The cutting height of a mower is set by an upright screw, turned by hand. Its foot must be free to swing, about 8 degrees one way and 4 the other, while it carries the weight of the cutting head: 1.4 kN straight down the screw. I need the swivelling piece under that foot, 300 a year.

From the swivel axis: two upright steel plates, each 8 mm thick and reamed 25 mm, stand 27 mm apart, symmetrical about the screw. The screw's 10 mm foot passes through the axis at a right angle. A thrust bearing, 24 mm across, sits around it on a face 8 mm above the axis. A spring and washer, 20 mm across, press on a face 8 mm below.

It gets wet and dusty, and is greased now and then.

A round cross-pin gives the swivel directly: 24.95 mm in the plates' 25 mm bores, and 49 mm long, so it stands 3 mm out at each side.

The bearing and the spring need flat seats, so I mill two flats 16 mm apart over the middle 27 mm. The ends stay round where the plates hold them. A 10.2 mm cross hole lets the screw's foot turn freely.

The middle is the weak section. With 700 N at each plate and 17.5 mm to its centre, the bending moment is 12 N m. Counting only the 19 mm wide flat less the hole, that is about 32 MPa. C45 is chosen for wear in the bores more than for strength. It is turned from bar, then milled and drilled, and left oiled: paint would fill the 0.05 mm of play, and zinc, though thin enough to fit, would rub off in the bores.

The model, in build123d:

```python
"""Jack trunnion, modelled lying: the swivel axis is z, the upright screw runs along y, and they cross at the origin."""

import math
from build123d import *

JACK_GAP = 27
TRUNNION_D, TRUNNION_L, TRUNNION_FLATS, TRUNNION_PLAY = 25, 49, 16, 0.05
POST_BORE = 10.2
SIDES = (-1, 1)


def corner_edges(points, closed):
    """Lines through (x, y) points, with an arc wherever a point has a radius as its third number."""
    spots, runs = [Vector(p[0], p[1]) for p in points], []
    for k, point in enumerate(points):
        if len(point) < 3 or not point[2]:
            runs.append([spots[k]])
            continue
        back, on = (spots[k - 1] - spots[k]).normalized(), (spots[(k + 1) % len(spots)] - spots[k]).normalized()
        half = math.radians(back.get_angle(on)) / 2
        reach, rise = point[2] / math.tan(half), point[2] / math.sin(half) - point[2]
        runs.append([spots[k] + back * reach, spots[k] + (back + on).normalized() * rise, spots[k] + on * reach])
    edges = []
    for k, run in enumerate(runs):
        if len(run) == 3:
            edges.append(Edge.make_three_point_arc(*run))
        following = runs[(k + 1) % len(runs)][0]
        if (closed or k + 1 < len(runs)) and (following - run[-1]).length > 1e-6:
            edges.append(Edge.make_line(run[-1], following))
    return edges


def upward(face):
    return face if face.normal_at().Z > 0 else -face


def outline(points):
    return upward(Face(Wire(corner_edges(points, True))))


def turned(section):
    """A round piece about z from its half section (radius, z)."""
    with BuildPart() as piece:
        with BuildSketch(Plane.XZ):
            add(outline(section))
        revolve(axis=Axis.Z)
    return piece.part


def trunnion_section(d, length):
    r, end = (d - TRUNNION_PLAY) / 2, length / 2
    return [(0, -end), (r - 1, -end), (r, 1 - end), (r, end - 1), (r - 1, end), (0, end)]


with BuildPart() as trunnion:
    add(turned(trunnion_section(TRUNNION_D, TRUNNION_L)))
    with Locations(*[(0, side * (TRUNNION_FLATS + TRUNNION_D) / 2) for side in SIDES]):
        Box(TRUNNION_D, TRUNNION_D, JACK_GAP, mode=Mode.SUBTRACT)
    Cylinder(POST_BORE / 2, 2 * TRUNNION_D, rotation=(90, 0, 0), mode=Mode.SUBTRACT)

result = trunnion.part
```
